Design a propeller for a ducted thruster: 108 N held still in water at 4,000 rpm, clockwise seen from astern when going ahead. It also runs in reverse. The motor gives 1.3 N m, with peaks of 2.2.

The datum is a step in the stainless steel shaft. Ahead of it the shaft is 8 mm thick, with a 3 x 12 mm cross pin 9.5 mm ahead. Behind it is an M6 stud, 11.6 mm long, of which a 1.6 mm washer and the nut need the last 8.6 mm. A tail cone, 17.5 mm across at its end, stops 16.2 mm ahead.

The duct's bore is 89.5 mm. Screw tips stand into it, so stay between 18 mm ahead of the step and 5 mm behind it. Users change the piece themselves, and it must not be possible to fit it wrongly. It meets salt water and sand. We need 500 a year.

At 87 mm across, the tips clear the duct by 1.25 mm. A pitch of 95 mm advances 6.3 m/s at 4,000 rpm. The jet for 108 N needs about 4.1, so there is room for slip. The screw is right-handed.

At 500 a year I mill it from 6061 plate. That asks for blades that don't hide each other. There are four, and each spans at most about 63 of its 90 degrees, so cutters reach everything from two sides. The gaps also pass the screw tips at fitting. Along the axis, the blades thin from 4 mm at a radius of 12 to 1.5 mm at 39.

The bore is 8 mm and ends in a 3 mm lip bored 6.1, which seats on the shaft's step. Back to front, the hub won't go on. A slot 3.3 mm wide takes the pin, with 220 N on each side at peak torque. If it misses the pin, hub and washer cover the whole thread and the nut can't start.

Bare aluminium on a stainless shaft in salt water would corrode and seize in the bore, and sand would wear the blades. So I have the milled piece hard anodised, 25 microns thick. Half of that grows outward, which narrows the bore by 0.025 mm, so I mill the bore to 8.025 and it is 8 mm after the coating. Users grease the shaft at each change.

The part in build123d (millimetres):

```python
"""Propeller. z points astern from the hub's front face, and the shaft's step is at z = 16."""

import math
from build123d import *

EDGE = 0.3
SHAFT_D = 8  # the bore after hard anodising, 25 microns thick; milled to 8.025 before it
HUB_LIP = 3
HUB_LIP_BORE = 6.1
HUB_D = 17.5
HUB_L = 19
PROP_D, PROP_PITCH, BLADES, BLADE_ANGLE, BLADE_MID = 87, 95, 4, 45, 9.6
ROOT_BLEND = 1.5
BLADE_STATIONS = [(6, 3.4, 5.6, 1.2), (12, 7.4, 4, 0.9), (18, 10.6, 3, 0.7), (24, 12.9, 2.4, 0.6), (31, 14.8, 1.9, 0.6), (39, 16, 1.5, 0.6), (48, 16.2, 1.3, 0.6)]
PIN_SLOT_W, PIN_SLOT_L, PIN_SLOT_DEPTH = 3.3, 15, 8.5
LOW = (Align.CENTER, Align.CENTER, Align.MIN)
FLIP = Rot(180, 0, 0)


def rims(part, radius, *heights):
    """The circular edges of that radius at those heights."""
    return [e for e in part.edges().filter_by(GeomType.CIRCLE) if abs(e.radius - radius) < 1e-3 and any(abs(e.arc_center.Z - z) < 1e-3 for z in heights)]


def blade():
    """One blade along x, longer than it ends up: lens sections on a right-handed screw surface."""
    with BuildPart() as body:
        for x, half, middle, edge in BLADE_STATIONS:
            with BuildSketch(Plane.YZ.offset(x)):
                with BuildLine():
                    across = [k / 4 for k in range(-4, 5)]
                    rise = [BLADE_MID + PROP_PITCH * math.atan(u * half / x) / math.tau for u in across]
                    back, face = ([(u * half, z + side * (middle - (middle - edge) * u * u) / 2) for u, z in zip(across, rise)] for side in (-1, 1))
                    Spline(*back)
                    Line(back[-1], face[-1])
                    Spline(*face[::-1])
                    Line(face[0], back[0])
                make_face()
        loft()
    return body.part


one, hub = blade(), HUB_D / 2
with BuildPart() as propeller:
    with PolarLocations(0, BLADES, BLADE_ANGLE):
        add(one)
    Cylinder(hub, 3 * HUB_L)
    fillet([e for e in propeller.edges().filter_by(GeomType.BSPLINE) if abs(math.hypot((e @ 0.5).X, (e @ 0.5).Y) - hub) < 0.01], ROOT_BLEND)
    Cylinder(PROP_D / 2, HUB_L, align=LOW, mode=Mode.INTERSECT)
    with BuildSketch(Plane.XZ):
        Polygon((hub + EDGE / 2, HUB_L - 1.5 * EDGE), (hub + 3 * EDGE, HUB_L + EDGE), (hub - 2 * EDGE, HUB_L + EDGE), align=None)
    revolve(axis=Axis.Z, mode=Mode.SUBTRACT)
    with Locations(FLIP):
        CounterBoreHole(HUB_LIP_BORE / 2, SHAFT_D / 2, HUB_L - HUB_LIP)
    chamfer(rims(propeller, SHAFT_D / 2, 0), EDGE)
    with BuildSketch():
        SlotOverall(PIN_SLOT_L, PIN_SLOT_W)
    extrude(amount=PIN_SLOT_DEPTH, mode=Mode.SUBTRACT)

result = propeller.part
```
